- A fixed lid for a toy robot's eye. It shades the upper part and leaves most of the pupil in view.
- Datum: the eye cup's axis, at its rear rim. Heights run toward the viewer.
- Cup: 20.2 mm across at the rear, 1 degree of taper, 6 mm high, with a narrow flat front rim.
- One hole takes the lid, 1.6 mm across, 8.3 mm above the axis, open from 5.5 down to 3.55 mm height. A second hole 14 degrees round lets the same lid sit at a slant.
- The pupil is a dome. It peaks at 6.8 mm on the axis and falls to 6.4 mm at 3 mm from it.
- A child presses the lid on with a thumb. It must not turn afterwards.
- 400,000 a year, two to a toy.

The pupil decides where the lid may end. I want the underside at 6.6 mm, just over the cup's rim. On the axis the dome stands 6.8 mm high and would touch, but 3 mm out it is down to 6.4 mm. So the lid's straight edge lies 3 mm above the axis.

The lid is a cap 22.8 mm across and 1.2 mm thick in front. Its skirt follows the cup with about 0.18 mm of room and stops 1 mm short of the rear rim.

A single ribbed peg, 1.6 mm nominal, goes into the hole. Peg and skirt together stop any turning: the peg is off the cup's axis, and the skirt keeps the lid from pivoting on the peg. A small boss next to the peg lands on the cup's rim and sets the height.

ABS is moulded without slides, as peg, boss and skirt all point the same way. The core stands up under the open edge.

The model, in CadQuery:

```python
"""Eyelid."""

import math
import cadquery as cq

WALL = 1.2
DRAFT = 1
CORE_DRAFT = 0.6
BLEND = 0.6
EDGE = 0.35
LEAD_IN = 0.3
PLAY = 0.2
SLIP = 0.05
SNUG, LAND, CRUSH, CRUSH_L, CRUSH_RAMP = 0.05, 0.5, 0.2, 2.2, 0.8
BEYOND = 60  # past any piece, for cuts that go right through
EYE_R = 10.1
EYE_H = 6
LID_R, LID_H, LID_SKIRT, LID_EDGE = 11.4, 7.8, 1, 3
LID_PEG_AT, LID_PEG, LID_PEG_END = 8.3, 1.6, 3.6


def lean(height, draft=DRAFT):
    return abs(height) * math.tan(math.radians(draft))


def spun(profile, y=0):
    """A half section (r, z) revolved about an upright axis at (0, y)."""
    return (
        cq.Workplane("XZ", origin=(0, y, 0))
        .polyline(profile)
        .close()
        .revolve(360, (0, 0, 0), (0, 1, 0))
    )


def crush_rib(tip, foot, z0, z1):
    """A crush rib with a square edge at radius tip, which sinks to radius foot at z1, where the mate comes on."""
    ramp, half = z1 + CRUSH_RAMP, tip - foot
    a0, b0, c0 = (foot, -half, z0), (tip, 0, z0), (foot, half, z0)
    a1, b1, c1 = (foot, -half, ramp), (tip, 0, ramp), (foot, half, ramp)
    end = (foot, 0, z1)
    sides = [
        (a0, b0, c0),
        (a0, b0, b1, a1),
        (b0, c0, c1, b1),
        (a1, b1, end),
        (b1, c1, end),
        (a0, c0, c1, end, a1),
    ]
    faces = [cq.Face.makeFromWires(cq.Wire.makePolygon([cq.Vector(*p) for p in side], close=True)) for side in sides]
    return cq.Workplane(obj=cq.Solid.makeSolid(cq.Shell.makeShell(faces)))


under, inner = LID_H - WALL, EYE_R + SLIP
top = [(0, LID_H), (LID_R - EDGE, LID_H), (LID_R - lean(LID_H), LID_H - LEAD_IN)]
lid = spun([*top, (LID_R, LID_SKIRT), (inner + lean(under), LID_SKIRT), (inner, under), (0, under)])

# the lid's straight edge, drafted
keep = (
    cq.Workplane("YZ")
    .polyline([(LID_EDGE, LID_H + 1), (BEYOND, LID_H + 1), (BEYOND, 0), (LID_EDGE + lean(LID_H + 1), 0)])
    .close()
    .extrude(BEYOND, both=True)
)
lid = lid.intersect(keep)

boss_top = under + PLAY
boss = spun(
    [(0, boss_top), (WALL, boss_top), (WALL - lean(boss_top - EYE_H), EYE_H), (0, EYE_H)],
    EYE_R - EDGE,
)
lid = lid.union(boss)

# Press-fit peg: the land runs from the root to just inside the hole's mouth, four crush ribs go deeper.
mouth = EYE_H - BLEND
deepest = mouth - LID_PEG_END - LEAD_IN
land, crush_end = (mouth - min(LEAD_IN + length, deepest) for length in (LAND, CRUSH_L))
land_r, peg_r = (LID_PEG + SNUG) / 2, (LID_PEG - SLIP) / 2
end_r = peg_r - lean(land - LID_PEG_END, CORE_DRAFT)
peg = spun(
    [
        (0, under),
        (land_r, under),
        (land_r, land),
        (peg_r, land),
        (end_r, LID_PEG_END + LEAD_IN),
        (end_r - min(LEAD_IN, end_r / 5), LID_PEG_END),
        (0, LID_PEG_END),
    ],
    LID_PEG_AT,
)
rib = crush_rib((LID_PEG + CRUSH) / 2, LID_PEG / 2 - 2 * SLIP, under, crush_end)
for k in range(4):
    peg = peg.union(rib.rotate((0, 0, 0), (0, 0, 1), 90 * k).translate((0, LID_PEG_AT, 0)))

result = lid.union(peg)
```
